Pressed down by a spindle with up to 2,500 N, this foot has to lie flat on the work whatever the angle of the clamp's arm, tilting up to 37° and staying on when the arm lifts. The spindle ends in an 8.5 mm ball, whose centre is the datum, on a 4.4 mm neck that joins it with a 1 mm fillet; below, a soft plastic cap that protects the work snaps on, with a pocket 22.3 mm across and 3.05 mm high, its floor 7 mm under the ball's centre and its retaining bead 21 mm across. Plan for 100,000 a year, used indoors with chips and light oil.

The pad needs a socket that closes round a ball and a flat sole that holds a cap. Soft C10C steel is cold headed without undercuts, and its mouth is then closed over the ball at assembly.

The seat is 8.65 mm, so the 8.5 mm ball turns freely. Average pressure is low, 2,500 N / 56.7 mm² = 44 MPa. The closed mouth is 8.14 mm across and holds the ball. Above it the socket opens as a 45° cone, which lets the neck tilt 37° before it touches the edge.

The sole is a disc 22.2 mm across and 3 mm thick. It fills the cap's pocket and catches behind its bead. Full force spreads to 2,500 / 387 = 6.5 MPa on the cap. The rim stands 4.4 mm out from the socket's foot, where it bends with about 6.5 × 4.4² / 2 / 1.5 = 42 MPa.

The socket's wall is about 1.5 mm, thin enough to close, and 2.7 mm of steel lies under the ball.

CAD program (FreeCAD, mm):

```python
"""Pad. About the ball, with its mouth closed over it."""

import math

import FreeCAD as App
import Part
from FreeCAD import Vector

PAD_D, PAD_TOP, PAD_BOTTOM, SOCKET_D, SOCKET_TOP, SEAT_D = 22.2, -4, -7, 11.6, 2.6, 8.65


def outline(corners):
    """A face from corners (x, y, radius)."""
    points = [Vector(x, 0, y) for x, y, radius in corners]
    edges = []
    start = end = points[0]
    for i in range(1, len(corners)):
        corner, radius = points[i], corners[i][2]
        if radius:
            back = (points[i - 1] - corner).normalize()
            ahead = (points[(i + 1) % len(points)] - corner).normalize()
            half = back.getAngle(ahead) / 2
            length = radius / math.tan(half)
            middle = corner + (back + ahead).normalize() * (radius / math.sin(half) - radius)
            first, last = corner + back * length, corner + ahead * length
            edges.append(Part.LineSegment(end, first).toShape())
            edges.append(Part.Arc(first, middle, last).toShape())
            end = last
        else:
            edges.append(Part.LineSegment(end, corner).toShape())
            end = corner
    edges.append(Part.LineSegment(end, start).toShape())
    return Part.Face(Part.Wire(edges))


def pad_outline(top):
    return [(0, PAD_BOTTOM, 0), (PAD_D / 2, PAD_BOTTOM, 0.6), (PAD_D / 2, PAD_TOP, 0.2), (SOCKET_D / 2 + 0.9, PAD_TOP, 0),
            (SOCKET_D / 2 + 0.9, PAD_TOP + 1.3, 0.8), (SOCKET_D / 2, PAD_TOP + 2, 0.5), (SOCKET_D / 2, top, 0.5), (0, top, 0)]


pad = outline(pad_outline(SOCKET_TOP)).revolve(Vector(0, 0, 0), Vector(0, 0, 1), 360)
pad = pad.cut(Part.makeSphere(SEAT_D / 2))
pad = pad.cut(Part.makeCone(2.6, 5.2, SOCKET_TOP))

result = pad
Part.show(result)
```
